The rocker that lifts a tool changer's arm swings through 32° on this pin, which stands out from the cover of an oil-filled case. Datum is the inner end of the cover's boss: outward from it runs a 20 mm bore, 51.8 mm long, with 40 mm of free room beyond; inward, the rocker's 25 mm bronze bush fills 0.2 to 40.2 mm, followed by a recess 36 mm across and 5 mm deep. A cam turns 1 mm past the rocker, so nothing may stand out of that recess. In a jam at rest the rocker pushes sideways with 3.8 kN, 37 mm from the datum. Oil must not leak out along the pin, and the yearly need is 1,500.

The pin is a cantilever, and its root decides the steel: 3,800 x 37 = 141 N m on a 20 mm shank gives 180 MPa. 42CrMo4 carries that with a good margin.

The journal is 24.96 mm across and 40.4 mm long, which leaves the bush 0.2 mm of float at each end. A 35 x 4 mm head keeps the rocker on and stays inside its recess. The journal's step against the boss takes the pull of an M16 nut outside the cover.

A groove in the shank holds a 2 mm O-ring against the bore. A long cone, from 16 to 20 mm over 7.5 mm, leads the pin into the cover. Once the case is closed nobody can reach the head, so the outer tail has two flats 10 mm apart for a spanner to hold while the nut is tightened.

Thread, shank and journal are turned in one chucking, which keeps them concentric.

The model, in FreeCAD:

```python
"""Pivot pin."""

import FreeCAD as App
import Part
from FreeCAD import Vector

M16 = (16, 2)
LEAD_IN = 0.5
BUSH_FIT = 0.04
CASE_X = (-156, 60)
COVER_T = 18
COVER_FACE = CASE_X[0] - COVER_T
GLOBOID_W = 64
SPACER_L = 20
LIFT_CAM_T = 24
LIFT_CAM_X = -GLOBOID_W / 2 - SPACER_L - LIFT_CAM_T
ROCKER_T = 16
ROCKER_HUB = (21, 29)
ROCKER_GAP = 1
ROCKER_X = LIFT_CAM_X - ROCKER_GAP - ROCKER_T
PIVOT_BUSH = (25, 30, 40)
PIVOT_HEAD = (35, 4)
PIVOT_SHANK = 20
PIVOT_FLOAT = 0.2
PIVOT_THREAD = 25
PIN_TAIL = (12, 8)
PIN_FLATS = 10
PIN_GROOVE = (16.7, 2.7)
PIN_CONE = (16, 7.5)  # leads the pin into the cover
PIVOT_X = ROCKER_X - ROCKER_HUB[1] - PIVOT_FLOAT


def stepped(start, *steps, edge=LEAD_IN):
    """The outline (r, z) of a turned surface from steps (diameter, end), with its outside corners chamfered.

    A step's third item is a cone (small diameter, length) that leads onto it.
    """
    points = []
    for k, (d, end, *cone) in enumerate(steps):
        rises = [(d - steps[j][0]) / 2 if 0 <= j < len(steps) else 9 for j in (k - 1, k + 1)]
        low, high = (min(edge, rise / 2) if rise > 0.3 else 0 for rise in rises)
        mouth, run = cone[0] if cone else (d - 2 * low, low)
        points += [(mouth / 2, start), (d / 2, start + run), (d / 2, end - high), (d / 2 - high, end)]
        start = end
    return list(dict.fromkeys(points))


def half_section(outside):
    points = [*outside, (0, outside[-1][1]), (0, outside[0][1]), outside[0]]
    return Part.Face(Part.makePolygon([Vector(r, 0, z) for r, z in points]))


PIN_JOURNAL = PIVOT_BUSH[2] + 2 * PIVOT_FLOAT
PIN_THREAD = (COVER_FACE - PIVOT_X - PIVOT_THREAD, COVER_FACE - PIVOT_X + 2)
PIN_RELIEF, PIN_SEAL = PIN_THREAD[1] + 4, (PIN_THREAD[1] + 14, PIN_THREAD[1] + 14 + PIN_GROOVE[1])
PIN_END, PIN_SHANK = PIN_THREAD[0] - PIN_TAIL[1], PIVOT_SHANK - 0.04
PIVOT_PIN = stepped(
    PIN_END, (PIN_TAIL[0], PIN_THREAD[0]), (M16[0], PIN_THREAD[1]), (M16[0] - 3, PIN_RELIEF), (PIN_SHANK, PIN_SEAL[0], PIN_CONE), (PIN_GROOVE[0], PIN_SEAL[1]),
    (PIN_SHANK, 0), (PIVOT_BUSH[0] - BUSH_FIT, PIN_JOURNAL), (PIVOT_HEAD[0], PIN_JOURNAL + PIVOT_HEAD[1]),
)

pin = half_section(PIVOT_PIN).revolve(Vector(0, 0, 0), Vector(0, 0, 1), 360)
for x in (PIN_FLATS / 2, -PIN_FLATS / 2 - PIN_TAIL[0]):
    pin = pin.cut(Part.makeBox(PIN_TAIL[0], 2 * PIN_TAIL[0], PIN_TAIL[1] - 1, Vector(x, -PIN_TAIL[0], PIN_END)))

result = pin
Part.show(result)
```
